Four of these join the head of an exhibition robot to its stand, so 20 are needed a year.
- Each joins two 4 mm acrylic plates that meet at 90°, from inside the corner.
- Each plate has one 3.3 mm hole for an M3 screw, 11 mm from the corner.
- The screws are driven from inside the corner, with pan heads 5.6 mm across and 2.4 mm high.
- Worst load: 20 N pulling one plate off the other, from a child pressing an eye.
- Indoor air; the head is taken off for service now and then.

A 20 N pull tries to open the corner, so the bracket needs stiffness at the bend more than bulk. Steel sheet of 1.5 mm does it: the pull has a lever of about 10 mm on the other leg, and at that leg's hole 20 × 10 / (8.7 × 1.5² / 6) = 61 MPa, well below the yield of mild steel.

The blank is cut by laser and bent once on the brake, which needs no tooling for 20 a year. Tumbling takes off the burrs that would scratch acrylic, and zinc plating stops rust.

Both legs are 17 mm long and 12 mm wide, so it fits either way round. The 3.3 mm holes sit 11 mm from the outer faces. There the heads clear the 1.5 mm inner radius, and each leaves about 7 mm beside the other screw's axis for a driver. The free corners are rounded to 2 mm.

The model, in CadQuery:

```python
"""Angle bracket."""

import cadquery as cq

M3_HOLE = 3.3
BRACKET_LEG = 17
BRACKET_W = 12
BRACKET_T = 1.5
BRACKET_CORNER = 2
BRACKET_HOLE = 11

leg, t = BRACKET_LEG, BRACKET_T
bracket = (
    cq.Workplane("XZ")
    .moveTo(2 * t, 0)
    .lineTo(leg, 0)
    .lineTo(leg, t)
    .lineTo(2 * t, t)
    .tangentArcPoint((t, 2 * t), relative=False)
    .lineTo(t, leg)
    .lineTo(0, leg)
    .lineTo(0, 2 * t)
    .tangentArcPoint((2 * t, 0), relative=False)
    .close()
    .extrude(BRACKET_W / 2, both=True)
    .edges("(|Z and >X) or (|X and >Z)")
    .fillet(BRACKET_CORNER)
)

base_hole = cq.Workplane("XY").center(BRACKET_HOLE, 0).circle(M3_HOLE / 2).extrude(t)
wall_hole = cq.Workplane("YZ").center(0, BRACKET_HOLE).circle(M3_HOLE / 2).extrude(t)

result = bracket.cut(base_hole).cut(wall_hole)
```
